- Stops the non-turning ring of a helicopter's swashplate from being dragged round by the rotor, while leaving it free to rise and tilt.
- Datum: two M3 threads in an upright face 64 mm behind the mast, 16 mm apart at one height.
- The ring carries a 4 mm pin that points straight back. An 8 mm ball slides on it, and its centre should run 5.5 mm behind the face.
- The ball's middle position is 38 mm above the screws. Lift and an 8° tilt together move it about 20 mm up and down.
- Side load: allow 20 N at the ball.
- Play must be small, as it turns the cyclic controls. Dust and spray; 100 a year.

The ball needs a long, close track that a pin can reach from the front. An upright bore with a slot through it gives both: 8.05 mm for the 8 mm ball, and 5 mm for the 4 mm pin. The bore runs from 5 to 76 mm above the screws; the ball with its radius uses only about 14 to 62.

The body is 11 mm thick, which puts the bore's axis 5.5 mm behind the face. I mill it from 6061-T6 plate and ream the bore while the metal round it is still whole. The slot comes last and leaves two prongs, open at the top so that ball and pin drop in.

The foot is 28 mm wide and narrows to 16 at 22 mm up. There, if one prong takes the 20 N at the ball's top position, the 4 mm of metal outside the bore sees about 25 MPa. Black anodising protects it.

The part in build123d (millimetres):

```python
"""Swash guide."""

import functools
import math
from collections import namedtuple
from build123d import *

RIGHT = Vector(1, 0, 0)
FORE, AFT = Vector(0, 1, 0), Vector(0, -1, 0)
UP = Vector(0, 0, 1)
SIDES = (1, -1)
CUT = Mode.SUBTRACT
PITCH = {3: 0.5, 4: 0.7, 5: 0.8, 6: 1.0, 8: 1.25, 10: 1.5}
CLEAR = {3: 3.4, 4: 4.5, 5: 5.5, 6: 6.6}
BALL_D = 8
GUIDE = 11
GUIDE_HIGH = 76
GUIDE_SLOT = 5
GUIDE_SCREW = 8
Bore = namedtuple("Bore", "kind d at along depth through")


def drill(d, at, along, depth, through=True):
    return Bore("drill", d, Vector(at), Vector(along), depth, through)


def ream(d, at, along, depth, through=True):
    return Bore("ream", d, Vector(at), Vector(along), depth, through)


def pilot_of(bore):
    """Diameter and depth of the drilled hole under a thread or a reamed hole."""
    if bore.kind == "tap":
        return bore.d - PITCH[bore.d], bore.depth + 2 * PITCH[bore.d]
    if bore.kind == "ream":
        return bore.d - 0.2, bore.depth + 0.5
    return bore.d, bore.depth


def drilled(blank, bores):
    """The blank with its table of holes; blind holes end in the drill's point."""
    tools = []
    for bore in bores:
        plane = Plane(bore.at, z_dir=bore.along)
        tools.append(Solid.make_cylinder(bore.d / 2, bore.depth, plane))
        if bore.kind == "seat":
            tools.append(Solid.make_cone(bore.d / 2 + 0.3, bore.d / 2 - 0.3, 0.6, plane))
        elif not bore.through:
            d, depth = pilot_of(bore)
            tools.append(Solid.make_cylinder(d / 2, depth, plane))
            tools.append(Solid.make_cone(d / 2, 0, 0.3 * d, plane.offset(depth)))
    with BuildPart() as piece:
        add(blank)
        add(tools, mode=CUT)
    part = piece.part
    part.blank, part.bores = blank, bores
    return part


def rounded_path(points, closed=True):
    """Lines through (point, radius) corners, each rounded by its radius."""
    marks = []
    for k, (here, radius) in enumerate(points):
        if not radius:
            marks.append([here])
            continue
        back, on = ((points[(k + step) % len(points)][0] - here).normalized() for step in (-1, 1))
        half = math.radians(back.get_angle(on)) / 2
        crest = here + (back + on).normalized() * (radius / math.sin(half) - radius)
        marks.append([here + back * (radius / math.tan(half)), crest, here + on * (radius / math.tan(half))])
    edges = []
    for k, mark in enumerate(marks):
        if len(mark) == 3:
            edges.append(Edge.make_three_point_arc(*mark))
        following = marks[(k + 1) % len(marks)][0]
        if (closed or k + 1 < len(marks)) and (following - mark[-1]).length > 1e-6:
            edges.append(Edge.make_line(mark[-1], following))
    return Wire(edges)


def outline(corners):
    """A flat face through corners (u, v) or (u, v, radius)."""
    return Face(rounded_path([(Vector(*c[:2]), c[2] if len(c) > 2 else 0) for c in corners]))


def oblong(u0, u1, v0, v1, radius=0):
    return [(u0, v0, radius), (u1, v0, radius), (u1, v1, radius), (u0, v1, radius)]


def both_sides(half):
    """An outline from its right half."""
    return [*half, *((-c[0], *c[1:]) for c in reversed(half))]


SKETCH_PLANES = {"Z": (Plane.XY, UP), "X": (Plane.YZ, RIGHT), "Y": (Plane.XZ, FORE)}


def pad(corners, start, end, along="Z", mode=Mode.ADD):
    """Extrudes an outline, drawn in x y, y z or x z, from start to end along Z, X or Y."""
    plane, way = SKETCH_PLANES[along]
    sketch = corners if isinstance(corners, Face) else outline(corners)
    extrude(Pos(way * start) * (plane * sketch), end - start, dir=way, mode=mode)


@functools.cache
def make_swash_guide():
    """Keeps the fixed ring from turning: a ball slides on the ring's pin and runs in this slotted bore.

    Drawn lying on the face that it is screwed to, from midway between the screws: as fitted, y is up and z points back,
    so UP here runs to the rear and AFT runs down.
    """
    with BuildPart() as guide:
        pad(both_sides([(14, -7, 3), (14, 7, 6), (8, 22, 10), (7, GUIDE_HIGH, 1)]), 0, GUIDE)
        pad(oblong(-GUIDE_SLOT / 2, GUIDE_SLOT / 2, 6, GUIDE_HIGH + 5, GUIDE_SLOT / 2), 0, GUIDE, mode=CUT)
    return drilled(guide.part, [ream(BALL_D + 0.05, (0, GUIDE_HIGH, GUIDE / 2), AFT, GUIDE_HIGH - 5, through=False),
                                *(drill(CLEAR[3], (s * GUIDE_SCREW, 0, 0), UP, GUIDE) for s in SIDES)])


result = make_swash_guide()
```
